Our milling robot carries an air spindle, and buyers want to swap it with one hex key. Please design what holds it.

Start from the face of the adapter plate on the arm: a 16 mm centring bore and four M5 threads on a 26 circle. The spindle has a 43 mm collar, 36 long, which ends in a 52 mm body. That body's shoulder must sit 51 from the adapter face. The exhaust slot starts 4 mm beyond the shoulder and the air inlet is 16 beyond it; both must stay open.

The cutter pushes sideways with up to 40 N, 177 from the adapter face, and spindle torque peaks at 0.22 N m. It works in foam dust. Every gram counts at the end of the arm. We need 300 a year.

A cup around the collar is the lightest simple answer, and being round it can be turned complete from 6061-T6, then drilled and painted outside. The bore, the spigot, both end faces and the threads are masked: the spigot has only 0.03 mm of play, which a coat of paint would fill.

The cup is 55 outside and 51 long, so its rim meets the spindle's shoulder and leaves exhaust and inlet free. Its 43 mm bore surrounds the whole 36 mm of collar. An 8 mm floor takes four M5 screws from inside; their heads end 2 mm short of the spindle. A 16 mm spigot centres the cup on the adapter.

The cutter's push makes 40 x 0.177 = 7.1 N m at the floor, about 4 x 7.1 / (4 x 0.026) = 270 N on the worst screw.

Two M6 set screws in line, 20 apart, press the collar against the far side of the bore. They are quicker than a split clamp and need no ears, but they can mark the collar. The 6 mm wall gives them six turns of thread.

CAD program (CadQuery, mm):

```python
"""Spindle holder. z runs from the arm's wrist centre: the adapter's face lies at z = 125, and the cup opens toward +z."""

import cadquery as cq

FLANGE_OUT = 112
PLAY = 0.03
LEAD = 0.5  # chamfer at the mouth of a seat
ADAPTER_T = 13
BOLT_CLEARANCE, BOLT_PCD, BOLT_COUNT = 5.5, 26, 4  # M5
HUB_PILOT = (16, 2)
HOLDER_D, HOLDER_END, HOLDER_FLOOR, COLLAR_D = 55, 176, 8, 43
HOLDER_SET_Y = (146, 166)
SET_M = 6
BORE_D = 10

EDGE = 0.3  # chamfer on small pieces
ADAPTER_END = FLANGE_OUT + ADAPTER_T
FLOOR_Z = ADAPTER_END + HOLDER_FLOOR
PILOT_Z = ADAPTER_END - HUB_PILOT[1]

# cup for the spindle's collar
collar = cq.Workplane("XY").workplane(offset=FLOOR_Z).circle(COLLAR_D / 2).extrude(HOLDER_END - FLOOR_Z)
holder = (
    cq.Workplane("XY")
    .workplane(offset=ADAPTER_END)
    .circle(HOLDER_D / 2)
    .extrude(HOLDER_END - ADAPTER_END)
    .faces("<Z")
    .edges()
    .chamfer(LEAD)
    .cut(collar)
    .faces(">Z")
    .edges()
    .chamfer(1)
)

# pilot and central bore
pilot = (
    cq.Workplane("XY")
    .workplane(offset=PILOT_Z)
    .circle((HUB_PILOT[0] - PLAY) / 2)
    .extrude(HUB_PILOT[1])
    .faces("<Z")
    .edges()
    .chamfer(EDGE)
)
bore = cq.Workplane("XY").workplane(offset=PILOT_Z).circle(BORE_D / 2).extrude(FLOOR_Z - PILOT_Z)
holder = holder.union(pilot).cut(bore)

# clearance holes for the screws into the adapter
bolts = (
    cq.Workplane("XY")
    .workplane(offset=ADAPTER_END)
    .polarArray(BOLT_PCD / 2, 0, 360, BOLT_COUNT)
    .circle(BOLT_CLEARANCE / 2)
    .extrude(HOLDER_FLOOR)
)

# set screws through the +y wall, threads at their major diameter
set_screws = (
    cq.Workplane("XZ", origin=(0, HOLDER_D / 2, 0))
    .pushPoints([(0, z) for z in HOLDER_SET_Y])
    .circle(SET_M / 2)
    .extrude((HOLDER_D - COLLAR_D) / 2 + 1)
)

result = holder.cut(bolts).cut(set_screws)
```
